Two of these grip a 40 mm stainless ball from above and below, to lock the head of a therapy machine at any angle. Measured from the ball's centre, each sits in a 46 mm pocket whose floor is 10 mm away, and the pair must never touch each other. They are pressed together with 5 kN when locked and 1.5 kN when eased, and should hold about 50 N m and 15 N m; a 13 mm shaft leaves the ball through the upper one and tilts 38 degrees. Make 400 a year.

Holding torque comes from friction, so I want a large normal force from the 5 kN. The seat therefore grips near the ball's equator, from 3 to 10 mm off centre. There the surface stands steeply and multiplies the force by 20 / 6.5, about three. When the head tips, the gripping surface lies on average only 14 mm from the axis it tips about, so two seats at 15.4 kN each need a friction of about 0.12 to reach 50 N m. Turning about the upright axis, with a lever of 19 mm, needs only 0.09. Dry bronze on steel gives about 0.15 or more, but greased it may fall short, so ball and seats are fitted clean and dry. The surface is still some 19 degrees off the axis on average, so it should not stick like a taper.

Starting at 3 mm leaves 6 mm between the two seats, so they always close on the ball. The narrow opening is 34.6 mm, which clears the tilted shaft.

Phosphor bronze slides on stainless without seizing, and the load on the projected area is only 5,000 / 285 = 18 MPa. Rim and hollow are turned in one chucking, so they are concentric. The rim is 46.05 mm for a light press fit, with a lead-in at the end that enters first.

The part in CadQuery (millimetres):

```python
"""Ball seat."""

import cadquery as cq

BALL_D = 40
SEAT_D, SEAT_FROM, SEAT_H = 46, 3, 7


def turned(points):
    """Half section of a round piece, as diameter and height."""
    return (
        cq.Workplane("XZ")
        .polyline([(d / 2, z) for d, z in points])
        .close()
        .revolve(360, (0, 0), (0, 1))
    )


SEAT_OUTSIDE = [(SEAT_D + 0.05, SEAT_FROM), (SEAT_D + 0.05, SEAT_FROM + SEAT_H - 0.8), (SEAT_D - 1.5, SEAT_FROM + SEAT_H)]


def make_ball_seat():
    seat = turned([(0, SEAT_FROM), *SEAT_OUTSIDE, (0, SEAT_FROM + SEAT_H)])
    return seat.cut(cq.Workplane("XY").sphere(BALL_D / 2))


result = make_ball_seat()
```
